Requirements for the shaft that joins a robot's two wheel arms, so that both wheels rise and fall together. Datum: the shaft's middle; lengths along it, in mm.

- Arms: bored 10 H7, from 148 to 162 on each side, to sit tight on the shaft. Each has a 3 mm cross hole at 155, and both arms must lie in one plane.
- Bearings: polymer bushes of 12 bore, from 135.8 to 147.8 on each side, unlubricated.
- Motion: 1.85° each way, continually.
- Load: an off-centre parcel twists the shaft with 2.9 Nm. It may give no more than 0.5° between the arms, or the body leans visibly. Each wheel also bends its end with 2.4 Nm.
- Dust; floor cleaning with damp cloths.

Twist decides here, not strength. Between the arms the shaft is 11.96 mm thick, and 2.9 Nm over 296 mm turns it by about 0.3°, a little more with its thinner ends. At 10 mm all along it would twist about twice as much and miss the limit.

Stainless 303 suits dry bushes and damp cloths. Both ends are turned, and the body is ground centreless to run in the bushes.

The ends step down to 10.03 mm, a press fit in the arms' bores. The shoulders at 148 mm stop each arm, which sets the spacing without measuring and leaves the bushes' flanges 0.2 mm of play. At a shoulder the bending is 2,400 / 98 = 24 MPa, and across the pin's hole at most 50.

A press fit alone could creep under reversing torque, so a 3 mm hole crosses each end at 155 mm for a pin. Both are drilled in one jig, and so the arms line up. Chamfers of 0.6 mm start the pressing.

The part in CadQuery (millimetres):

```python
"""Pivot shaft. Twists 0.4 degrees when 5 kg go over the tray's edge, which leans the body 0.15 degrees."""

import cadquery as cq

SIDES = (1, -1)  # left and right, or front and rear
CROSS_PIN = 3
GEAR_Y = 154
ARM_IN = 6
ARM_OUT = 8
ARM_MIDDLE = (ARM_OUT - ARM_IN) / 2
PIVOT_D = 12
PIVOT_END = 10
PIVOT_TIGHT = 0.03
SPRING_Y = GEAR_Y + ARM_MIDDLE
RUNNING = 0.04  # taken off shafts that run in bushes

LEAD_IN = 0.6
PIVOT_SHOULDER, PIVOT_TIP = GEAR_Y - ARM_IN, GEAR_Y + ARM_OUT

shaft = (
    cq.Workplane("XY")
    .cylinder(2 * PIVOT_TIP, (PIVOT_END + PIVOT_TIGHT) / 2)
    .edges("%CIRCLE")
    .chamfer(LEAD_IN)
    .union(cq.Workplane("XY").cylinder(2 * PIVOT_SHOULDER, (PIVOT_D - RUNNING) / 2))
)
cross_holes = (
    cq.Workplane("XZ")
    .pushPoints([(0, side * SPRING_Y) for side in SIDES])
    .circle(CROSS_PIN / 2)
    .extrude(PIVOT_D, both=True)
)

result = shaft.cut(cross_holes)
```
